Behind each side tube of a diving vehicle, this part carries a propeller shaft and its guard in open water, and holds a plastic sealing cup in place. Measured aft from the tube's end face: the tube has an M34 x 1 outside thread, 5 mm long, and a 36 mm shoulder 6.5 mm ahead of the face; the cup's flange is 32.6 mm across and 2 mm thick, its crown 28 mm across and 12 mm high, and a 28 x 1.5 O-ring may press on the flange; two bushes, 5.5 mm outside with 9.5 mm flanges 0.75 mm thick, have thrust faces at 12.25 and 46.25 mm. Three guard rods with M3 studs and 5 mm hexagons stand at 40 mm, 120 degrees apart, their shoulders 7.3 mm from the axis, and a 100 N knock on the guard is to be borne; the inside must flood and drain, and 300 are made a year.

Thread, rotor chamber and bush seats must share one axis, so I turn them in one chucking, from 6061, and anodise the piece. The skirt runs onto the tube's shoulder, metal on metal. That leaves a 1.2 mm gap over the cup's flange, where the 1.5 mm O-ring presses the cup home and tightening torque never reaches the plastic.

Outside, the cone tapers from 37 to 27 mm, then blends into a 16 mm nose, which leaves the propeller a clear inflow. At the chamber's end almost 2 mm of wall remains.

Three flats on the nose, 7.3 mm from the axis, seat the rods' hexagons, so a knock is carried by the seat as well as the stud. Each thread has 4.5 mm of metal before it breaks into the 5.5 mm bore. Two flats at 14 mm take a spanner.

Two 3.2 mm holes in the chamber's roof meet a cross hole: one fills or drains while the other breathes, and the bushes get water.

The part in build123d (millimetres):

```python
"""Tail cone."""

from build123d import *

SLIP = 0.1  # play of a spigot in its bore
BREAK = 0.3  # broken edge
SMALL_CORD, LARGE_CORD = 1.5, 2
FACE_DEPTH = {SMALL_CORD: 1.2, LARGE_CORD: 1.65}
RELIEF_W = 1.5  # thread relief
CORE = 1.1  # an inside thread is bored so many pitches under its size
TUBE_THREAD, TUBE_THREAD_L = 34, 5  # M34 x 1
NUT_D = 37
CONE_SKIRT = TUBE_THREAD_L + RELIEF_W  # the tail cone seats on the tube's shoulder, metal on metal
CUP_FLANGE_T = 2
CROWN_D = 28
KEEPER_AT = CUP_FLANGE_T + FACE_DEPTH[SMALL_CORD]  # the cone presses the cup onto its seat through an O-ring, and its torque passes the acetal by
CHAMBER_D, CHAMBER_TOP = CROWN_D + SLIP, 13
BUSH_D = 5.5
TAIL_REACH = 21
NOSE_D, NOSE_END = 16, 24.5
SPANNER_AF, SPANNER_AT, SPANNER_W = 14, 32, 7  # flats that a tail cone is tightened by, to 8 N m
CONE_START, CONE_END, CONE_END_D, CONE_BLEND, CONE_BLEND_R = 3, 23, 27, 5, 6
FLUSH_D, FLUSH_AT = 3.2, 19
FLUSH_R = 10.5  # two holes in the roof of each rotor chamber, between the bush's flange and the wall
STRUT_AT = 19
STRUT_ANGLES = (0, 120, 240)
STRUT_THREAD = 3
STRUT_SEAT_R, STRUT_SEAT_L = 7.3, 8.7  # flats on the cone's nose, which set the struts' depth
ON_BASE = (Align.CENTER, Align.CENTER, Align.MIN)


def half_section(*corners, rounds=()):
    """The sketch of a turned piece from its corners (diameter, z), each with its chamfer if it has one; rounds are corners with a radius."""
    with BuildSketch(Plane.XZ) as section:
        with BuildLine():
            Polyline([(d / 2, z) for d, z, *_ in corners], close=True)
        make_face()
        for d, z, *edge in corners:
            if edge:
                chamfer(section.vertices().sort_by_distance((d / 2, z, 0))[0], edge[0])
        for d, z, r in rounds:
            fillet(section.vertices().sort_by_distance((d / 2, z, 0))[0], r)
    return section.sketch


def radial(angle, r, z):
    """A place on a turned piece whose z points outward."""
    return Rot(0, 0, angle) * Pos(r, 0, z) * Rot(0, 90, 0)


def strut_seats(reach):
    """What is cut from a cone's nose for its struts: three flats, each with a tapped hole."""
    with BuildPart() as seats:
        with Locations(*[radial(a, STRUT_SEAT_R, NOSE_END + reach) for a in STRUT_ANGLES]):
            Box(2 * STRUT_SEAT_L, NOSE_D, 2, align=ON_BASE)
        with Locations(*[radial(a, 0, STRUT_AT + reach) for a in STRUT_ANGLES]):
            Cylinder(STRUT_THREAD / 2, NOSE_D / 2, align=ON_BASE)
    return seats.part


end, register, relief = NOSE_END + TAIL_REACH, TUBE_THREAD - CORE, TUBE_THREAD + 0.2
with BuildPart() as cone:
    revolve(half_section(
        (TUBE_THREAD, -CONE_SKIRT), (NUT_D, -CONE_SKIRT, BREAK), (NUT_D, CONE_START), (CONE_END_D, CONE_END), (NOSE_D, CONE_END + CONE_BLEND), (NOSE_D, end, 1.5),
        (BUSH_D, end), (BUSH_D, CHAMBER_TOP), (CHAMBER_D, CHAMBER_TOP), (CHAMBER_D, KEEPER_AT), (register, KEEPER_AT),
        (register, CUP_FLANGE_T), (relief, CUP_FLANGE_T), (relief, 0), (TUBE_THREAD, 0), rounds=[(CONE_END_D, CONE_END, CONE_BLEND_R)]), Axis.Z)
    add(strut_seats(TAIL_REACH), mode=Mode.SUBTRACT)
    with Locations(*[radial(a, SPANNER_AF / 2, SPANNER_AT) for a in (0, 180)]):
        Box(SPANNER_W, NOSE_D, 2, align=ON_BASE, mode=Mode.SUBTRACT)
    with Locations(radial(0, 0, FLUSH_AT)):
        Cylinder(FLUSH_D / 2, NUT_D, mode=Mode.SUBTRACT)  # water reaches the bushes
    with Locations((0, 0, CHAMBER_TOP)), PolarLocations(FLUSH_R, 2):
        Cylinder(FLUSH_D / 2, FLUSH_AT - CHAMBER_TOP, align=ON_BASE, mode=Mode.SUBTRACT)  # the wet rotor's chamber floods and drains by one, and breathes by the other

result = cone.part
```
